- Closes a forearm cuff across its open underside; the wearer works it with one hand.
- Datum: centre of the fixed-side lip, at the strap's middle. This lip is on the little finger's side of a right arm.
- The strap spans to the other lip, whose centre is 47.6 mm away along the span. The span shortens by 0.18 mm for each mm toward the hand.
- Fixed side: a seat of 2 mm radius, then an 11 mm flat turned back 34° from the span, with two 3 mm rivets 13 mm apart along the lip, centred on the strap's width and 5.5 mm from the end of the radius.
- Far side: 25 mm wide hook tape, covering 20 mm of the span, then 73° round the lip at 6.2 mm radius, then a 5 mm flat.
- Girth must let out by 30 mm.
- Tension up to 20 N; sweat and dust.
- 20 a year.

One hand can't thread a buckle easily, so the strap is simply laid across and pressed on to the hook tape. That asks for loop-faced strapping with the loops toward the arm. It is 1 mm thick, and the strap is cut 25 mm wide to match the tape.

The fixed end has two 3.1 mm holes for the rivets. Two of them, 13 mm apart, stop the strap from swivelling.

The lips converge toward the hand, so the span differs by about 4.5 mm between the strap's two edges. A straight strip would pucker. The strap is cut with a slight sweep, which bows it by about 6 mm when laid flat, so it comes out of 50 mm strapping and not 25 mm. This is nylon or polyester, and a hot knife seals the edge as it cuts.

Beyond the hook tape the tail folds back over itself in a 1.6 mm bend and ends in a 30 mm flat. About 50 mm of tail is free. Letting the girth out by 30 mm still leaves enough to pinch and peel.

The part in CadQuery (millimetres):

```python
"""Rear strap, drawn in its place on the arm.

The origin is on the cuff's axis; X runs toward the hand, Y toward the thumb and Z toward the back of the arm.
The brief's datum lies at (-153, -10.4, -30.4).
"""

import math
import cadquery as cq

CUFF_REAR, CUFF_FRONT = (-200.5, 40, 37.2), (-63, 28.2, 23.6)
CUFF_WALL = (2.5, 1.8)
BAND_LAP = 10
LAP_X = CUFF_FRONT[0] - BAND_LAP
LANE_REAR, LANE_FRONT = (-192, 122, 11.5), (-86, 128, 4.6)  # x, angle, and lift over the shell's bore
STRAP_X, STRAP_W, STRAP_T = (-153, -108), 25, 1
SEAT_ANGLE, SPAN_ANGLE, RAMP_ANGLE = 207, 173, 100  # the ways that the strap's three flats face
SEAT_R = 2
SEAT_L = 11
SEAT_LIFT = 0.6
LAND_R = 5.2
HOOK_TAPE_T = 1
RAMP_L = 5
FOLD_R, TAB_L = 1.6, 30  # 51 of free tail are the pull tab; they let the cuff out by 35 and still leave 16 to pinch
RIVET_HOLE = 3.1
RIVET_PITCH = 13


def between(a, b, share):
    return tuple(u + (v - u) * share for u, v in zip(a, b))


def oval_at(rear, front, x):
    return between(rear, front, (x - rear[0]) / (front[0] - rear[0]))


def drawn_in(oval, inset):
    return oval[0], oval[1] - inset, oval[2] - inset


def cuff_oval(x):
    return oval_at(CUFF_REAR, CUFF_FRONT, x)


def bore_oval(x):
    return oval_at(drawn_in(CUFF_REAR, CUFF_WALL[0]), drawn_in(cuff_oval(LAP_X), CUFF_WALL[1]), x)


def facing(angle):
    return cq.Vector(0, math.sin(math.radians(angle)), math.cos(math.radians(angle)))


def on_oval(oval, angle, lift=0.0):
    """The point of an oval that faces the angle, lifted off it."""
    (x, a, b), out = oval, facing(angle)
    reach = math.hypot(a * out.y, b * out.z)
    return cq.Vector(x, a * a * out.y / reach, b * b * out.z / reach) + out * lift


def on_bore(x, angle, lift):
    return on_oval(bore_oval(x), angle, lift)


def lane(x):
    """The centre of the lip on the thumb's side, which carries the hook tape."""
    return cq.Vector(*oval_at(on_bore(*LANE_REAR).toTuple(), on_bore(*LANE_FRONT).toTuple(), x))


def bead(x):
    """The centre of the lip on the little finger's side, which lies under both the strap's seat and its span."""
    span, aside, ends = facing(SPAN_ANGLE), facing(SEAT_ANGLE + 90), []
    for oval in (CUFF_REAR, CUFF_FRONT):
        start = on_oval(oval, SEAT_ANGLE, SEAT_LIFT - SEAT_R)
        shift = ((lane(oval[0]) - start).dot(span) + LAND_R + HOOK_TAPE_T - SEAT_R) / aside.dot(span)
        ends.append((start + aside * shift).toTuple())
    return cq.Vector(*oval_at(*ends, x))


def leg(centre, radius, angle, length):
    """A straight that touches a circle where it faces the angle, and runs toward smaller angles."""
    touch = centre + facing(angle) * radius
    ends = touch, touch + facing(angle - 90) * length
    return ends if length > 0 else ends[::-1]


def strap_legs(x):
    """The flats of a strap's middle layer at x: on its seat, across the opening, up the hook tape, and the tail that is folded back."""
    on_seat, on_land, rib = SEAT_R + STRAP_T / 2, LAND_R + HOOK_TAPE_T + STRAP_T / 2, lane(x)
    return [
        leg(bead(x), on_seat, SEAT_ANGLE, -SEAT_L),
        (bead(x) + facing(SPAN_ANGLE) * on_seat, rib + facing(SPAN_ANGLE) * on_land),
        leg(rib, on_land, RAMP_ANGLE, RAMP_L),
        leg(rib, on_land + 2 * FOLD_R, RAMP_ANGLE, RAMP_L)[::-1],
        leg(rib, on_land + 2 * FOLD_R, SPAN_ANGLE, -TAB_L)[::-1],
    ]


def rivet_places(x):
    """The middles of the heads' undersides on one strap."""
    rear, front = (
        sum(leg(bead(at), SEAT_R + STRAP_T, SEAT_ANGLE, -SEAT_L), cq.Vector()) * 0.5
        for at in (x - STRAP_W / 2, x + STRAP_W / 2)
    )
    along = (front - rear).normalized()
    normal = along.cross(facing(SEAT_ANGLE + 90))
    return [
        cq.Plane((rear + front) * 0.5 + along * (side * RIVET_PITCH / 2), along, normal)
        for side in (-1, 1)
    ]


def across(point):
    """A point of a section across the arm, as a sketch on the YZ plane takes it."""
    return point.y, point.z


def ribbon(x, legs, thick):
    """The section at x of a strip that runs along the straights, and in arcs from each to the next."""
    sides = []
    # out along one side of the strip, and back along the other
    for a, b in legs + [(b, a) for a, b in reversed(legs)]:
        shift = (b - a).normalized().cross(cq.Vector(thick / 2, 0, 0))
        sides.append((across(a + shift), across(b + shift)))

    strip = cq.Workplane("YZ", origin=(x, 0, 0)).moveTo(*sides[0][0]).lineTo(*sides[0][1])
    for i, (a, b) in enumerate(sides[1:], 1):
        if i == len(legs):
            strip = strip.lineTo(*a)
        else:
            strip = strip.tangentArcPoint(a, relative=False)
        strip = strip.lineTo(*b)
    return strip.close().val()


x = STRAP_X[0]

sections = [ribbon(edge, strap_legs(edge), STRAP_T) for edge in (x - STRAP_W / 2, x + STRAP_W / 2)]
strap = cq.Workplane(obj=cq.Solid.makeLoft(sections, True))

for place in rivet_places(x):
    strap = strap.cut(
        cq.Workplane(place)
        .workplane(offset=-STRAP_T / 2)
        .circle(RIVET_HOLE / 2)
        .extrude(STRAP_T, both=True)
    )

result = strap
```
